This body holds a WNMG 080408 insert (12.7 mm circle, 4.76 mm thick, square sides) on a 4.76 mm shim in a lathe tool post; its shank is 20 × 20 mm, with the tip 125 mm from the rear, 25 mm from the far side and 20 mm above the base, at 95° approach. Measured from the insert's centre, anticlockwise from forward, an M6 lock pin stands at the centre, its 60° taper 8 mm wide at the shim's foot, and must be driven 0.08 mm toward 115°, pushing the insert with 1.5 kN; a parallel M6 clamp screw stands 17 mm away at 133°, its clamp having a 9.2 mm round foot 2 mm below the insert's top and a 3.8 mm key, 2.5 mm deeper, toward −45°. The tip takes 1,800 N down, 700 N feed and 400 N radial; 4,000 bodies are needed a year.

The head is larger than the shank, so milling from bar would waste over a third of the steel. At this volume a drop forging in 42CrMo4 pays; it is milled, hardened and ground where the insert and tool post bear.

Square insert sides need clearance, so the pocket leans 6° forward and 6° sideways. Head top and holes lean with it and are cut in the same set-up. A 0.2 mm bay leaves three short lands, so the insert's position does not depend on long walls matching it.

The pin's conical seat is 8.34 mm wide and 0.25 mm off the thread toward 115°. The taper therefore touches on the tip's side and moves the pin toward the walls. The thread is tapped 0.1 mm oversize to allow that.

The clamp gets a 9.6 mm recess and a 4 mm slot. The recess leaves only 0.8 mm of wall at the far side, which I accept because the clamp's load goes into its floor.

The part in CadQuery (millimetres):

```python
"""Body."""

from math import cos, radians, sin, tan
import cadquery as cq

INSERT_IC, INSERT_T, INSERT_HOLE, NOSE_R, NOSE_ANGLE = 12.7, 4.76, 5.16, 0.8, 80
SHANK, LENGTH, TIP_OFFSET, APPROACH = 20, 125, 25, 95
RAKE = 6  # negative rake and inclination
SHANK_CHAMFER, END_CHAMFER, RUN_OUT_R = 1, 0.5, 1.5
HEAD_L, STEP_ANGLE, STEP_R, HEAD_CHAMFER = 26, 20, 1, 0.3
FLARE_X, FLARE_ANGLE, FLARE_R = 111, 25, 10  # at the base
FLANK, CORNER_CUT, LUG_END = 6, 13.7, 4.3
WALL_DROP = 0.5  # the walls end under the insert's edges
RELIEF_D, RELIEF_AT = 4.5, (8.2, 77)
WALL_RELIEF, BAY_R, BAY_ENDS = 0.2, 2.5, (-1.2, 2.8)  # a bay along the middle and back wall leaves three short lands
EDGE_GROOVE_W, EDGE_GROOVE_R = 1.2, 3  # keeps the insert's lower edges off the lands
RECESS_D, RECESS_DEPTH = 9.6, 1.5  # for the clamp's heel
SLOT_W, SLOT_L, SLOT_DEPTH = 4, 4.5, 4.5  # for the clamp's key
TAP_DEPTH, DRILL_DEPTH, ACCESS_D = 17, 19, 4  # the screw's hole, from the head's top; open below for a hexagon key
MOUTH_D, PIN_MOUTH_DEPTH = 6.2, 3  # both threads begin under a plain bore
SEAT_OFFSET, SEAT_ANGLE = 0.25, 30  # the pin's seat lies off its thread, toward the walls
PUSH = 115  # the way in which the pin drives the insert: onto all three lands, most on the middle one
THREAD = 6
TAP_DRILL = 5
TAP_OVERSIZE = 0.1  # the body is tapped 6H + 0.1, so that the pin can lean and the clamp can rock
DRILL_POINT = 140
SHIM_T = 4.76
PIN_HEAD_D = 5
BARREL_D = 8
SCREW_AT, FINGER_WAY = (17, 133), -45  # radius and angle from the insert's centre; the finger's direction


def polar(radius, angle):
    return cq.Vector(radius * cos(radians(angle)), radius * sin(radians(angle)))


def corners(*faces):
    """Where each face, given as (direction of its normal, distance), meets the next."""
    return [(polar(d, b - 90) - polar(e, a - 90)) / sin(radians(b - a)) for (a, d), (b, e) in zip(faces, faces[1:])]


SIDE, STEP_X = SHANK / 2, LENGTH - HEAD_L
FLARE_LEAN = tan(radians(RAKE)) * (1 - 1 / tan(radians(FLARE_ANGLE)))  # mm along the shank for each mm of height
INSERT_TOP = SHIM_T + INSERT_T
HEAD_TOP = INSERT_TOP - WALL_DROP
MAIN, FRONT = -APPROACH, 180 - NOSE_ANGLE - APPROACH  # the normals of the main and the end cutting edge
TIP_WAY = (MAIN + FRONT) / 2
WALLS = [MAIN + 120, FRONT + 120, MAIN + 240]  # lug, middle and back wall; the middle one keeps the insert from turning in the cut
NOSE_CENTRE = polar((INSERT_IC / 2 - NOSE_R) / sin(radians(NOSE_ANGLE / 2)), TIP_WAY)
TIP = cq.Vector(LENGTH - NOSE_R, SIDE - TIP_OFFSET + NOSE_R, SHANK)
TILT = cq.Location((0, 0, 0), (0, 1, 0), RAKE) * cq.Location((0, 0, 0), (1, 0, 0), RAKE)
POCKET = cq.Location(TIP) * TILT * cq.Location(-NOSE_CENTRE - cq.Vector(0, 0, INSERT_TOP))  # on the pocket's floor, under the insert's centre
PIN_TRAVEL = (INSERT_HOLE - PIN_HEAD_D) / 2
SEAT_XY = polar(SEAT_OFFSET, PUSH)
SEAT_D = BARREL_D + 2 * (SEAT_OFFSET - PIN_TRAVEL)
SCREW_XY, RELIEF_XY = polar(*SCREW_AT), polar(*RELIEF_AT)
HEAD_FACES = [(MAIN, FLANK), (FRONT, FLANK), (45, CORNER_CUT)]
POCKET_FACES = [(90, LUG_END), *[(wall, INSERT_IC / 2) for wall in WALLS]]
GROOVE_FACES = [(270, FLANK), *[(wall, INSERT_IC / 2 + WALL_RELIEF) for wall in WALLS], (270, FLANK)]
BAY = [(wall, INSERT_IC / 2 + WALL_RELIEF - BAY_R) for wall in WALLS[1:]]
BAY_CENTRES = corners((WALLS[1] - 90, -BAY_ENDS[0]), *BAY, (WALLS[2] + 90, BAY_ENDS[1]))


def point_length(diameter):
    return diameter / 2 / tan(radians(DRILL_POINT / 2))


def drilled(diameter, depth):
    """A drilled hole with its point, from z = 0 down."""
    return (
        cq.Workplane("XZ")
        .polyline([(0, 0), (0, -depth - point_length(diameter)), (diameter / 2, -depth), (diameter / 2, 0)])
        .close()
        .revolve(360, (0, 0, 0), (0, 1, 0))
        .val()
    )


floor, high = cq.Plane(POCKET), SHANK + 6
top = cq.Plane(POCKET * cq.Location((0, 0, HEAD_TOP)))

# Shank, and the leaning flare under the insert
body = cq.Workplane("XY").box(LENGTH, SHANK, high, centered=(False, True, False))
flare_end = cq.Vector(FLARE_X, -SIDE) + polar(SHANK, -FLARE_ANGLE)
plan = (
    cq.Sketch()
    .polygon([(STEP_X, 0), (STEP_X, -SIDE), (FLARE_X, -SIDE), (flare_end.x, flare_end.y), (flare_end.x, 0), (STEP_X, 0)])
    .vertices(cq.selectors.NearestToPointSelector((FLARE_X, -SIDE, 0)))
    .fillet(FLARE_R)
)
body = body.union(cq.Workplane(obj=cq.Solid.extrudeLinear(*plan, cq.Vector(FLARE_LEAN, 0, 1) * high)))
step_end = cq.Vector(STEP_X, SHANK) + polar(SIDE, 90 - STEP_ANGLE)
step = (
    cq.Sketch()
    .polygon([(0, SHANK), (STEP_X, SHANK), (step_end.x, step_end.y), (0, step_end.y), (0, SHANK)])
    .vertices(cq.selectors.NearestToPointSelector((STEP_X, SHANK, 0)))
    .fillet(STEP_R)
)
body = body.cut(cq.Workplane("XZ", origin=(0, SHANK, 0)).placeSketch(step).extrude(2 * SHANK))
body = body.faces("<X").edges().chamfer(END_CHAMFER)

# Long chamfers, running out at the step
run_outs = (
    cq.Workplane("ZX", origin=(0, -SIDE, 0))
    .center(SIDE, 0)
    .rarray(SHANK + 2 * (RUN_OUT_R - SHANK_CHAMFER), 1, 2, 1)
    .slot2D(2 * STEP_X, 2 * RUN_OUT_R, 90)
    .extrude(1.2 * SHANK_CHAMFER, taper=45)
)
body = body.cut(run_outs).cut(run_outs.rotate((0, 0, SIDE), (1, 0, SIDE), 180))

# The head's top and flanks lean with the pocket
outline = corners((180, LENGTH), (270, SHANK), (0, -FLANK), *HEAD_FACES, (90, SHANK), (180, LENGTH))
head = (
    cq.Sketch()
    .polygon([*outline, outline[0]])
    .vertices(cq.selectors.NearestToPointSelector(NOSE_CENTRE.toTuple()))
    .fillet(NOSE_R)
)
body = body.intersect(cq.Workplane(top).placeSketch(head).extrude(-2 * SHANK))
body = body.faces(cq.selectors.ParallelDirSelector(top.zDir)).edges("not <X").chamfer(HEAD_CHAMFER)

# Pocket for ISO 1832 WNMG 08 on its shim, with the corner relief
body = body.cut(
    cq.Workplane(floor)
    .polyline(corners((0, SIDE), *POCKET_FACES, (270, SIDE), (0, SIDE)))
    .close()
    .extrude(INSERT_TOP)
)
body = body.cut(cq.Workplane(floor).pushPoints([RELIEF_XY]).circle(RELIEF_D / 2).extrude(INSERT_TOP))

# Bay and edge groove in the walls
body = body.cut(cq.Workplane(floor).polyline(BAY_CENTRES).close().offset2D(BAY_R).extrude(INSERT_TOP))
outline = corners(*GROOVE_FACES)
groove = cq.Sketch().polygon([*outline, outline[0]]).vertices("not <Y").fillet(EDGE_GROOVE_R)
body = body.cut(
    cq.Workplane(floor).workplane(offset=SHIM_T - EDGE_GROOVE_W / 2).placeSketch(groove).extrude(EDGE_GROOVE_W)
)

# Lock pin's thread, and the offset seat that drives the pin toward the walls
body = body.copyWorkplane(cq.Workplane(floor)).hole(THREAD + TAP_OVERSIZE, SHANK)
body = body.cut(drilled(MOUTH_D, PIN_MOUTH_DEPTH).moved(POCKET))
seat = cq.Plane(POCKET * cq.Location(SEAT_XY))
body = body.copyWorkplane(cq.Workplane(seat)).cskHole(2, SEAT_D, 2 * SEAT_ANGLE, SHIM_T)

# Heel recess, clamp screw's thread and key slot
screw = POCKET * cq.Location(SCREW_XY + cq.Vector(0, 0, HEAD_TOP))
screw_top = cq.Workplane(cq.Plane(screw))
body = body.copyWorkplane(screw_top).cboreHole(ACCESS_D, RECESS_D, RECESS_DEPTH, 2 * SHANK)
body = body.copyWorkplane(screw_top).hole(THREAD + TAP_OVERSIZE, TAP_DEPTH)
body = body.cut(drilled(MOUTH_D, SLOT_DEPTH).moved(screw)).cut(drilled(TAP_DRILL, DRILL_DEPTH).moved(screw))
body = body.cut(
    cq.Workplane(top)
    .pushPoints([SCREW_XY + polar(SLOT_L / 2, FINGER_WAY)])
    .slot2D(SLOT_L + SLOT_W, SLOT_W, FINGER_WAY)
    .extrude(-SLOT_DEPTH)
)

result = body
```
